- Carries the paddle behind a wearer's thigh, from the thigh column of an exoskeleton.
- Datum: the middle of its seat on the column's rear face. The column is 80 mm wide, with 8 mm side walls and only 6 mm at the rear. It offers four M4 threads, 36 to each side and 42 up and down.
- The paddle is 6 mm plate whose back lies 34 mm behind the seat. Its four M5 countersunk screws come from the front, 81 and 99 mm inward, 10 up and down.
- When the knee bends, the hood of the calf box comes up close behind the paddle, from 111 mm inward on. The arm must end short of it.
- Load: half the weight of a 90 kg wearer, 440 N to the rear, 165 mm inward, while standing up from a chair.
- Left and right legs both need one; a single shape would halve the stock.
- 60 a year.

The load hangs far to one side, so the arm is a cantilever on a broad foot. The foot, 84 × 104 × 8 mm, spans the column and puts its screws into the side walls. Tipping about the column's outer edge, 440 N × 0.205 m pulls with about 600 N on each of the two inner M4 screws.

From there the arm goes back and turns inward, 12 mm thick and 36 high, to 9 mm past the last paddle screw, which is 3 mm short of the calf box's hood. A 4 mm deep pocket in its rear leaves a rib along each edge. Where the arm leaves its root it bends by 440 × 0.131 = 58 N m, about 134 MPa in the ribs, which 7075 bears easily.

The paddle's M5 threads go through the full 12 mm. Foot, arm and holes are symmetric about the middle height, so the right leg takes the same piece turned over. It is milled in one piece and anodised.

CAD program (OpenSCAD, mm):

```openscad
// Paddle arm.

$fn = 96;
eps = 0.01;

COLUMN_X = [-42, 36];
PADDLE_X = -73;
PADDLE_T = 6;
PADDLE_ARM_END = -108;

PADDLE_ARM_SCREW_CLEARANCE = 4.5;
PADDLE_SCREW_D = 5;

reach = PADDLE_X - COLUMN_X[0] - PADDLE_T / 2;

// Points of the arc that rounds corner b.
function corner(a, b, c, r) =
    let (
        u = (a - b) / norm(a - b),
        v = (c - b) / norm(c - b),
        half = acos(u * v) / 2,
        centre = b + (u + v) / norm(u + v) * r / sin(half),
        first = b + u * r / tan(half) - centre,
        start = atan2(first[1], first[0]),
        sweep = (180 - 2 * half) * sign(cross(-u, v)),
        steps = ceil($fn * abs(sweep) / 360)
    )
    [for (i = [0:steps]) centre + r * [cos(start + sweep * i / steps), sin(start + sweep * i / steps)]];

// A polygon of corners [u, v, radius].
module outline(corners) {
    n = len(corners);
    p = [for (c = corners) [c[0], c[1]]];
    polygon([
        for (k = [0:n - 1])
            let (r = corners[k][2])
            each (r > 0 ? corner(p[(k + n - 1) % n], p[k], p[(k + 1) % n], r) : [p[k]])
    ]);
}

module oblong(u0, u1, v0, v1, r) {
    translate([u0 + r, v0 + r])
        offset(r = r)
            square([u1 - u0 - 2 * r, v1 - v0 - 2 * r]);
}

// A sketch in (y, z), drawn out along X.
module prism_x(start, end) {
    translate([start, 0, 0])
        rotate([90, 0, 90])
            linear_extrude(end - start)
                children();
}

// A hole along X, open at both ends.
module drilled(y, z, d, start, end) {
    translate([start - eps, y, z])
        rotate([0, 90, 0])
            cylinder(d = d, h = end - start + 2 * eps);
}

module paddle_arm() {
    difference() {
        union() {
            prism_x(-8, 0)
                oblong(-42, 42, -52, 52, 8);

            translate([0, 0, -18])
                linear_extrude(36)
                    outline([
                        [-8, 2, 0],
                        [reach - 12, 2, 24],
                        [reach - 12, PADDLE_ARM_END, 3],
                        [reach, PADDLE_ARM_END, 3],
                        [reach, -22, 12],
                        [-8, -22, 8.5],
                        [-8, -34, 0],
                        [-4, -34, 0],
                        [-4, 2, 0]
                    ]);
        }

        // leaves a rib at each edge
        prism_x(reach - 12 - eps, reach - 8)
            oblong(PADDLE_ARM_END + 38, 30, -12, 12, 8.5);

        // clearance holes for the paddle arm's screws
        for (y = [-36, 36], z = [-42, 42])
            drilled(y, z, PADDLE_ARM_SCREW_CLEARANCE, -8, 0);

        // threads for the paddle's screws
        for (y = [9, 27], z = [-10, 10])
            drilled(PADDLE_ARM_END + y, z, PADDLE_SCREW_D, reach - 12, reach);
    }
}

paddle_arm();
```
